- Input shaft of a 46:1 reducer; turns at 1,400 rpm both ways.
- Datum: thread middle on the axis, x toward the motor.
- Bronze wheel: 46 teeth, 150 mm centres, 259 mm outside. Thread: one right-hand start, lead 16.83, pitch diameter 53.57, tip 64.29, root 40.71, pressure angle 20°.
- Taper bearings: bore 60, width 30, inner faces at x = ±132.
- Seal for a 55 mm shaft, from x = 182 to 190.
- Coupling: bore 35, key 10 x 8, hub up to 110 long, clear of x = 205; an M12 screw draws it on.
- The shaft enters through a 100 mm bore; its rear end must stay short of x = -175.
- Peak loads: 56 N m, 17.4 kN thrust, 5.9 kN separating, 2.1 kN sideways.
- Oil bath, up to 115 °C.
- Yearly: 2,000.

The thread slides on bronze all day, so it needs a hard, smooth flank. 31CrMoV9 is turned from bar, nitrided and polished. Nitriding hardly distorts it, so the thread needs no grinding; bearing seats, seal collar and input end are ground.

The wheel's outside crosses the worm's pitch line over 80 mm, and the thread is 90 mm long. The necks beside it are 40 mm, just under the root, so the threading tool runs out freely. At peak, the separating force, the side force and the thrust's offset bend the root with about 680 N m, or 103 MPa.

Shoulders of 70 mm pass the thrust to the bearings. Inside the cone's 63 mm chamfer edge nothing bears, so 17.4 kN presses with 24 MPa.

The 35 mm end is 128 mm long, with a closed seat for a 100 mm key and an M12 thread in its centre. A ramp from 51 to 55 mm leads the seal's lip on.

The part in CadQuery (millimetres):

```python
"""Worm shaft, drawn along z: the brief's x, and every name ending in _X, is z here."""

from math import pi, radians, tan
import cadquery as cq

CENTRES = 150
TEETH = 46
DIAMETER_FACTOR = 10
PRESSURE_ANGLE = 20
MODULE = 2 * CENTRES / (TEETH + DIAMETER_FACTOR)
LEAD = pi * MODULE
WORM_D = DIAMETER_FACTOR * MODULE
WORM_TIP_D, WORM_ROOT_D = WORM_D + 2 * MODULE, WORM_D - 2.4 * MODULE
ROOT_WIDTH = LEAD / 2 - (WORM_D - WORM_ROOT_D) * tan(radians(PRESSURE_ANGLE))
JOURNAL_D = 60
TAPER_W = 30
COLLAR_D = 55
SEAL_RAMP = 4.5
COLLAR_NOSE_D = 51
TAP_DRILL = {10: 8.5, 12: 10.2}
BEARING_GRIP = 0.02
SHOULDER_X = 132
CUP_X = SHOULDER_X + TAPER_W
INPUT_D = 35
COLLAR_X, TIP_X, ROOT_R = 212, 340, 1
TIP_M, TIP_CENTRE_D, TIP_TAP_DEPTH, TIP_DRILL_DEPTH = 12, 19.8, 28, 37  # the centre has no protecting chamfer
KEY_L, KEY_W, KEY_H, KEY_DEPTH, KEY_CORNER, KEY_X = 100, 10, 8, 5, 0.5, 276
KEYSEAT_W = KEY_W - 0.03  # P9
THREAD_L, NECK_D, SHOULDER_D, SHOULDER_L, TAIL_CENTRE_D = 90, 40, 70, 12, 10
TAIL_X = CUP_X + 2


def both_ends(*corners):
    """The corners, followed by their mirror image in z = 0."""
    return [*corners, *[(d, -z) for d, z in reversed(corners)]]


def worm_outline():
    """Corners (diameter, z) of the worm shaft from tip to tail."""
    journal = JOURNAL_D + BEARING_GRIP
    neck = SHOULDER_X - SHOULDER_L
    middle = both_ends((JOURNAL_D - 2, TAIL_X), (journal, TAIL_X - 2), (journal, SHOULDER_X), (SHOULDER_D, SHOULDER_X), (SHOULDER_D, neck),
                       (NECK_D, neck - (SHOULDER_D - NECK_D)), (NECK_D, (THREAD_L + WORM_TIP_D - NECK_D) / 2), (WORM_TIP_D, THREAD_L / 2))
    return [(INPUT_D - 2, TIP_X), (INPUT_D, TIP_X - 1), (INPUT_D, COLLAR_X), (COLLAR_NOSE_D, COLLAR_X),
            (COLLAR_D, COLLAR_X - SEAL_RAMP), (COLLAR_D, TAIL_X), *middle]


# one turn of the thread: turned, nitrided and polished instead of ground
depth = (WORM_TIP_D - WORM_ROOT_D) / 2 + 0.5
groove = (
    cq.Workplane("XZ")
    .polyline(both_ends((WORM_ROOT_D / 2, -ROOT_WIDTH / 2),
                        (WORM_ROOT_D / 2 + depth, -ROOT_WIDTH / 2 - depth * tan(radians(PRESSURE_ANGLE)))))
    .close()
    .sweep(cq.Wire.makeHelix(LEAD, LEAD, WORM_D / 2), isFrenet=True)
)

shaft = (
    cq.Workplane("XZ")
    .polyline([(d / 2, z) for d, z in [(0, TIP_X), *worm_outline(), (0, -TAIL_X)]])
    .close()
    .revolve(360, (0, 0, 0), (0, 1, 0))
    .rotate((0, 0, 0), (0, 0, 1), 45)
)
shoulders = (-SHOULDER_X, SHOULDER_X, TAIL_X, COLLAR_X)
roots = [
    shaft.edges("%CIRCLE").filter(lambda e: abs(e.Center().z - z) < 0.1).sort(lambda e: e.radius()).val()
    for z in shoulders
]
shaft = shaft.newObject(roots).fillet(ROOT_R)

for turn in range(-4, 4):
    shaft = shaft.cut(groove.translate((0, 0, (turn + 0.25) * LEAD)))

keyseat = (
    cq.Workplane("ZX", origin=(0, INPUT_D / 2 - KEY_DEPTH, KEY_X))
    .slot2D(KEY_L, KEYSEAT_W)
    .extrude(KEY_H)
    .faces("<Y")
    .edges()
    .fillet(KEY_CORNER)
)
shaft = shaft.cut(keyseat)

shaft = shaft.faces(">Z").workplane().cboreHole(TAP_DRILL[TIP_M], TIP_M, TIP_TAP_DEPTH, TIP_DRILL_DEPTH)
for z, d, inward in ((TIP_X, TIP_CENTRE_D, -1), (-TAIL_X, TAIL_CENTRE_D, 1)):
    centre = cq.Solid.makeCone(d / 2, 0, d / 2 / tan(radians(30)), cq.Vector(0, 0, z), cq.Vector(0, 0, inward))
    shaft = shaft.cut(cq.Workplane(obj=centre))

result = shaft
```
